One rear corner of a driverless forklift needs a level part that carries a driven, steered wheel station below it and two motors on top; the wheel brings about 26 kN upward and 8.4 kN of braking at the floor, 545 mm below. Taking the steering axis as datum, the corner's walls lie 580 mm ahead, 255 mm behind, 370 mm inward and 340 mm outward; the front and outer walls are one sheet, bent to an inside radius of 12 mm. Under the part sits a slewing ring, 320 mm across with eight M16 threads on a 280 mm circle, the first 22.5° from straight ahead; above it, on the same axis, a traction motor with a 140 mm spigot and four M8 screws on a 232 mm circle, the first at 45°. A steering gear motor with a 70 mm spigot and four M10 threads on a 90 mm square stands 272 mm ahead, with two M6 guard posts 70 mm further on and 80 mm to each side, and a 50 mm harness passes 440 mm ahead and 130 mm inward. Yearly need: 40.

Three things must line up here: the ring with the traction motor, whose shaft runs down the steering axis, and the gear motor with the steering gear, at 272 mm. One plate can hold all three, provided that its seats are cut in one set-up after the frame is welded.

I laser-cut it from 25 mm S355 to fill the corner, so that all four edges can be welded. Braking tips the station with 8.4 × 0.545 = 4.6 kN m, which the plate passes into the walls all round.

The ring sits in a recess 320.1 mm across and 2 mm deep in the underside, and the motors' spigots in bores of 140 and 70 mm. The traction motor's M8 and the posts' M6 holes are threaded; the M16 and M10 holes are clear. A 60 mm hole passes the harness, and a rounded opening of 140 by 290 mm lies near the front wall.

The part in CadQuery (millimetres):

```python
"""Far drive plate.

x runs back and y outward; the steering axis stands at x = 590, y = 1030, and the underside lies on z = 0.
"""

import math
import cadquery as cq

SIDES = (-1, 1)
PLATE, HEAVY = 20, 25  # the usual plates of frames and mast
BEND_R = 12  # inside radius of the frames' skins
CLEAR = {3: 3.4, 4: 4.5, 5: 5.5, 6: 6.6, 8: 9, 10: 11, 12: 13.5, 16: 17.5, 20: 22}  # ISO 273, medium
FRAME_X = 865
FRAME_Y = 1380
CORNER_T = 10
BAY_Y = 650  # the mast's bay between the two corners
REAR_X = FRAME_X - PLATE
CORNER_DUCT = (150, 900, 60)
DRIVE_AXIS = (590, 1030)
MODULE = 4
GEAR_TEETH = 92
PINION_TEETH = 44
GEAR_CENTRES = MODULE * (GEAR_TEETH + PINION_TEETH) / 2
RING_D = 320
RING_OUTER = 280
RING_HOLES = 8
RECESS = 2
PILOT_PLAY = 0.1
STEER_PITCH = 90
STEER_SPIGOT = 70
MESH_SCREWS = [(70, -80), (70, 80)]
MOTOR_CIRCLE = 232
MOTOR_SPIGOT = 140


def circle_of(diameter, count, start=0.0, at=(0, 0)):
    """Points on a bolt circle."""
    turns = [math.radians(start + 360 * k / count) for k in range(count)]
    return [(at[0] + diameter / 2 * math.cos(a), at[1] + diameter / 2 * math.sin(a)) for a in turns]


def square_of(pitch, at=(0, 0)):
    return [(at[0] + x * pitch / 2, at[1] + y * pitch / 2) for x in SIDES for y in SIDES]


def ring_circle(diameter, at=(0, 0)):
    return circle_of(diameter, RING_HOLES, 180 / RING_HOLES, at)


def moved(points, by):
    return [(x + by[0], y + by[1]) for x, y in points]


def corner_room(height):
    """The plan of a rear corner, inside its walls."""
    return (
        cq.Workplane("XY", origin=(CORNER_T, BAY_Y + CORNER_T, 0))
        .box(REAR_X - CORNER_T, FRAME_Y - BAY_Y - 2 * CORNER_T, height, centered=False)
        .edges("|Z and <X and >Y")
        .fillet(BEND_R + 1)
    )


pinion = (DRIVE_AXIS[0] - GEAR_CENTRES, DRIVE_AXIS[1])

plate = (
    corner_room(HEAVY)
    .faces(">Z")
    .workplane(origin=(0, 0, 0))
    .pushPoints([DRIVE_AXIS])
    .hole(MOTOR_SPIGOT)
    .pushPoints(ring_circle(RING_OUTER, DRIVE_AXIS))
    .hole(CLEAR[16])
    .pushPoints(circle_of(MOTOR_CIRCLE, 4, 45, DRIVE_AXIS))
    .hole(8)
    .pushPoints([pinion])
    .hole(STEER_SPIGOT)
    .pushPoints(square_of(STEER_PITCH, pinion))
    .hole(CLEAR[10])
    .pushPoints(moved([(-x, y) for x, y in MESH_SCREWS], pinion))
    .hole(6)
    .pushPoints([CORNER_DUCT[:2]])
    .hole(CORNER_DUCT[2])
)

window = (
    cq.Workplane("XY", origin=(60, 1010, 0))
    .box(200 - 60, 1300 - 1010, HEAVY, centered=False)
    .edges("|Z")
    .fillet(40)
)
recess = cq.Workplane("XY").moveTo(*DRIVE_AXIS).circle((RING_D + PILOT_PLAY) / 2).extrude(RECESS)

result = plate.cut(window).cut(recess)
```
